For the waste drawers of a bench instrument, 4,000 a year, we need the visible front by which each is pulled out, with a force of about 1 N, by fingers that come from below, where the bench is 20 mm under the housing. Set the datum at mid-width, on the outer face of the metal pan's front wall, level with the housing's lower edge: the pan has 3.4 mm holes at x ±50, z 20, screwed from inside; the floor sheet's front edge, at y 3 and up to z 1.9, stops the closed drawer; and the housing's opening is 164.5 mm wide at its foot, 164 mm at its top and 29.5 mm high, in a face that stands at y 15 at z 0 and leans back 6.5 degrees. Warm wax and cleaning alcohol may touch it.

A hollow moulding that is open underneath needs no separate handle: the fingers go up behind the face from below. It is PC-ABS with 2.5 mm walls.

The face leans 6.5 degrees like the housing, so the closed drawer lies flush. It is 163 mm wide and 29 mm high at its rear edge and narrows towards the face, where it leaves about 0.65 mm above, and at the sides 0.65 mm at the top and 0.95 mm at the foot. The rear edge lies at y 3, where the side walls' lower ends meet the floor sheet and stop the drawer.

Two bosses run from the face back to the pan at y 0, so the screws pull plastic against steel with no gap. Their 2.4 mm bores are 10 mm deep for 2.9 mm tapping screws, and stop 2.7 mm short of the visible face. The outer walls taper 1 degree from the rear edge, where the mould parts.

The part in CadQuery (millimetres):

```python
"""Drawer front. Open below, for the fingers.

z = 0 is the bench; the brief's datum lies at (0, 585.01, 20) here.
"""

from math import radians, tan
import cadquery as cq

SIDES = (-1, 1)
DEPTH = 600
BOTTOM = 20
THIN_WALL = 2.5
DRAFT = 0.5  # degrees, the taper of the screw bores
SHUT_OFF = 3  # degrees, by which the lower edges rise towards the face, where the mould shuts on itself
FRONT_ANGLE = 6.5
CHASSIS_Y = 588
PAN = dict(size=(142.5, 158.5, 24), t=0.76)
DRAWER_Y = 505
DRAWER_FRONT = (163, 49)
DRAWER_BOLT = (50, 40)
PAN_Y = PAN["size"][1] / 2 + PAN["t"]


def front_y(z):
    return DEPTH - (z - BOTTOM) * tan(radians(FRONT_ANGLE))


def drawer_form(inset=0):
    low, high = BOTTOM - 2 * inset, DRAWER_FRONT[1] - inset
    lip = low + (DEPTH - CHASSIS_Y) * tan(radians(SHUT_OFF))
    profile = (
        cq.Workplane("YZ")
        .polyline([(CHASSIS_Y, low), (front_y(lip) - inset, lip), (front_y(60) - inset, 60), (CHASSIS_Y, 60)])
        .close()
        .extrude(99, both=True)
    )
    form = (
        cq.Workplane("ZX", origin=(0, CHASSIS_Y, high / 2))
        .rect(high, DRAWER_FRONT[0] - 2 * inset)
        .extrude(14, taper=1)
        .intersect(profile)
    )
    if inset:
        form = form.edges("not <Y").fillet(inset / 3)
    return form


x, z = DRAWER_BOLT
post_y = front_y(z) - 1.5
posts = (
    cq.Workplane("XZ", origin=(0, post_y, 0))
    .pushPoints([(s * x, z) for s in SIDES])
    .circle(6.5 / 2)
    .extrude(post_y - DRAWER_Y - PAN_Y, taper=1)
)
holes = (
    cq.Workplane("ZX", origin=(0, DRAWER_Y + PAN_Y, 0))
    .pushPoints([(z, s * x) for s in SIDES])
    .circle(2.4 / 2)
    .extrude(10, taper=DRAFT)
)

result = drawer_form().cut(drawer_form(THIN_WALL)).union(posts).cut(holes)
```
